Cables are drawn into a hollow robot beam through a hand hole at each end, and this piece closes the hole in use. Taking the hole's centre as datum, the hole is 50 mm wide and 110 mm high, in a 4 mm steel end plate of 74 × 134 mm with 7 mm corners, which has M4 threads 31 mm to the left and right at mid-height. The plate's rim is welded to the beam, nothing may stand outside the beam's 80 × 140 mm outline, the hall is warm and dry, there is no load, and 800 are needed a year.

Nothing loads this cover, so it only has to stay flat and be quick to remove. I cut it by laser from 1.5 mm DC01 sheet and powder coat it. It needs no bends.

Its outline repeats the end plate: 74 × 134 mm with 7 mm corners. It therefore laps the hand hole by 12 mm all round and keeps off the weld, where it would rock on the bead.

The two threads lie at mid-height, so two M4 screws through 4.5 mm holes are enough. From each screw's centre there are 6 mm to the hole's edge and 6 mm to the cover's own edge, which leaves the head fully supported.

CAD program (build123d, mm):

```python
"""Beam cover. The hand hole's centre lies at x = -219, z = 420, with z up; the sheet runs from y = 0 to 1.5."""

from build123d import *

CLEAR = {3: 3.4, 4: 4.5, 5: 5.5, 6: 6.6, 8: 9, 10: 11}
CROSS_X = (-259, -179)
CROSS_Z = (350, 490)
CROSS_R = 10
BEAM_COVER_T = 1.5
BEAM_COVER_SCREWS = [(sum(CROSS_X) / 2 + x, sum(CROSS_Z) / 2) for x in (-31, 31)]
X, Y, Z = Vector(1, 0, 0), Vector(0, 1, 0), Vector(0, 0, 1)
CUT = Mode.SUBTRACT


def across(axis, at):
    return {"X": Plane.YZ.offset(at), "Y": Plane.XZ.offset(-at), "Z": Plane.XY.offset(at)}[axis]


def outline(plane, corners):
    """A sketch through corners (u, v), or (u, v, radius) where they are round."""
    with BuildSketch(plane) as sketch:
        Polygon(*[c[:2] for c in corners], align=None)
        for u, v, radius in (c for c in corners if len(c) > 2):
            fillet(sketch.vertices().sort_by_distance((u, v, 0))[0], radius)
    return sketch.sketch


def rect(u0, u1, v0, v1, radius=0):
    return [(u, v, radius) if radius else (u, v) for u, v in ((u0, v0), (u1, v0), (u1, v1), (u0, v1))]


def prism(axis, start, end, corners, mode=Mode.ADD):
    """Extrudes an outline along X (corners in y, z), Y (x, z) or Z (x, y)."""
    extrude(outline(across(axis, start), corners), amount=end - start, dir={"X": X, "Y": Y, "Z": Z}[axis], mode=mode)


def rounds(points, way, d, length, mode=Mode.ADD):
    add([Solid.make_cylinder(d / 2, length, Plane(p, z_dir=way)) for p in points], mode=mode)


def holes(points, way, d, depth):
    rounds(points, way, d, depth, CUT)


def on(axis, at, points):
    """Points of a sketch across an axis, in space."""
    return [Vector({"X": (at, p[0], p[1]), "Y": (p[0], at, p[1]), "Z": (p[0], p[1], at)}[axis]) for p in points]


def inset(corners, by):
    """The outline moved inward; corners run anticlockwise."""
    out = []
    for a, b, c in zip(corners[-1:] + corners[:-1], corners, corners[1:] + corners[:1]):
        m, n = (Z.cross(Vector(q[0] - p[0], q[1] - p[1])).normalized() for p, q in ((a, b), (b, c)))
        shift = (m + n) * (by / (1 + m.dot(n)))
        out.append((b[0] + shift.X, b[1] + shift.Y, *(r - by for r in b[2:])))
    return out


with BuildPart() as cover:
    prism("Y", 0, BEAM_COVER_T, inset(rect(*CROSS_X, *CROSS_Z, CROSS_R), 3))
    holes(on("Y", 0, BEAM_COVER_SCREWS), Y, CLEAR[4], BEAM_COVER_T)

result = cover.part
```
